In a robot's forearm a belt pulley must drive a tube that starts some way in front of it, while a motor coupling runs through the middle of both.

Positions in mm from the pulley's rear face, forward positive:
- Pulley: bore 52, 20 wide, at 0 to 20, no key.
- Bearing 30 x 42 x 7 on the coupling, at 0 to 7; it carries this part.
- Coupling: 29.5 across, ends at 47.
- Driven tube: 30 across, from 52 on, with an 8 x 5 x 18 key centred at 68, which stands 2.5 out of it. It is plugged in blind. Its own bearing begins at 91; keep 3 mm away.
- A second tube, bore 45, surrounds everything from 24 on and turns separately.
- Peak torque 14 N m. 1,000 a year.

It is a stepped sleeve, 88 mm long, turned from C45 bar.

The pulley sits on a 52 mm seat, ground with 0.08 mm of interference and shrunk on, so it needs no key. A 56 mm collar, 2 mm wide, sets its place and stays 2 mm clear of the outer tube.

From there the neck is 41 mm across, which leaves 2 mm all round inside the 45 mm bore.

Inside, the diameters fall from rear to front: 42 for the bearing, 34 round the coupling, 30 on the driven tube. A single broach can therefore cut the keyway right through. At the keyway's corners 2.3 mm of wall remains, and the key's force is only 14 N m / 15 mm = 930 N.

The front mouth opens to 33 mm as a cone, which leads the tube in when nobody can see it. The keyway has sliding play, so the wrist can be unplugged.

The model, in CadQuery:

```python
"""Pulley hub. z points forward, and the pulley's rear face lies at z = -212."""

import cadquery as cq

SLIP = 0.04
SHRUNK = 0.08  # interference of a pulley that is put on hot
KEY_PLAY = 0.06  # of a keyway that slides: D10
PULLEY_W = 20
PULLEY_X = -212
HUB_END = -124
LEAD = 0.5  # lead-in chamfer of seats and shaft ends

# A parallel key to DIN 6885: width, height, depth of its seat in the shaft
KEY_W, KEY_H, KEY_SUNK = 8, 5, 2.5
KEY_REACH = 30 / 2 - KEY_SUNK + KEY_H + 0.2

MIDDLE_TUBE_START = -160
PULLEY_SEAT_R = (52 + SHRUNK) / 2
PULLEY_SEAT_END = PULLEY_X + PULLEY_W
REAR_BORE_R = (42 + SLIP) / 2

# Points (radius, z) from end to end, with the standing edges chamfered
outside = [
    (PULLEY_SEAT_R - LEAD, PULLEY_X),
    (PULLEY_SEAT_R, PULLEY_X + LEAD),
    (PULLEY_SEAT_R, PULLEY_SEAT_END),
    (28 - LEAD, PULLEY_SEAT_END),
    (28, PULLEY_SEAT_END + LEAD),
    (28, -190 - LEAD),
    (28 - LEAD, -190),
    (20.5, -190),
    (20.5, HUB_END - LEAD),
    (20.5 - LEAD, HUB_END),
]
inside = [
    (REAR_BORE_R + LEAD, PULLEY_X),
    (REAR_BORE_R, PULLEY_X + LEAD),
    (REAR_BORE_R, PULLEY_X + 7),
    (19 + LEAD, PULLEY_X + 7),
    (19, PULLEY_X + 7 + LEAD),
    (19, -203),
    (17 + LEAD, -203),
    (17, -203 + LEAD),
    (17, MIDDLE_TUBE_START),
    (15 + LEAD, MIDDLE_TUBE_START),
    (15, MIDDLE_TUBE_START + LEAD),
    (15, HUB_END - 3),
    (16.5, HUB_END),
]

hub = (
    cq.Workplane("XZ")
    .polyline(outside + inside[::-1])
    .close()
    .revolve(360, (0, 0, 0), (0, 1, 0))
)

keyway = cq.Workplane("XY", origin=(0, 0, PULLEY_X)).box(
    KEY_REACH, KEY_W + KEY_PLAY, HUB_END - PULLEY_X, centered=(False, True, False)
)

result = hub.cut(keyway)
```
